The long walls of a blender's open trough must stay 1,067 mm apart at the top. Two bars across it do this, so we need 60 a year.

Each bar lies 56 mm below the trough's top edge. At each end an M12 × 35 bolt comes in from outside, through 12 mm of wall and rim. Ribs under the covers reach down to 27 mm below the edge, and the mixing ribbons sweep up to 129 mm below it.

Take a full batch as a liquid 661 mm deep. It pushes each wall outward with 3.3 kN, 220 mm above the bottom. The bars sit 1,138 mm above the bottom, so each holds 3,300 × 220 / 1,138 / 2 = 320 N.

Food powder whirls up round the bars and should not settle on them. They must come out when the agitator is lifted.

Length is the size that matters here: a long bar spreads the walls and a short one pulls them in. The bar is therefore sawn to 1,067 mm, from round 304, and tapped M12 at both ends. Two bolts free it when the agitator has to come out.

The load is small. At the tapped ends, the weakest section, 320 N on 594 mm² is about 0.5 MPa. The diameter of 30 mm comes from the thread instead. It leaves 9 mm of steel round the M12 and gives the wall a broad face to seat on.

The bar clears the covers' ribs by 14 mm and the ribbons by 58 mm. Being round, it has no flat top where powder could lie.

The threads are 30 mm deep. The bolts enter 23 mm, so they clamp the wall before they reach the bottom.

The part in FreeCAD (millimetres):

```python
"""Tie bar. Origin in its middle; z runs along the bar, which lies level across the trough."""

import FreeCAD as App
import Part
from FreeCAD import Vector

SIDES = (-1, 1)
TROUGH_R = 533.5
TIE_D, TIE_TAP = 30, 30

Z = Vector(0, 0, 1)

bar = Part.makeCylinder(TIE_D / 2, 2 * TROUGH_R, Z * -TROUGH_R)
taps = [Part.makeCylinder(12 / 2, TIE_TAP, Z * (s * TROUGH_R), Z * -s) for s in SIDES]

result = bar.cut(taps)
Part.show(result)
```
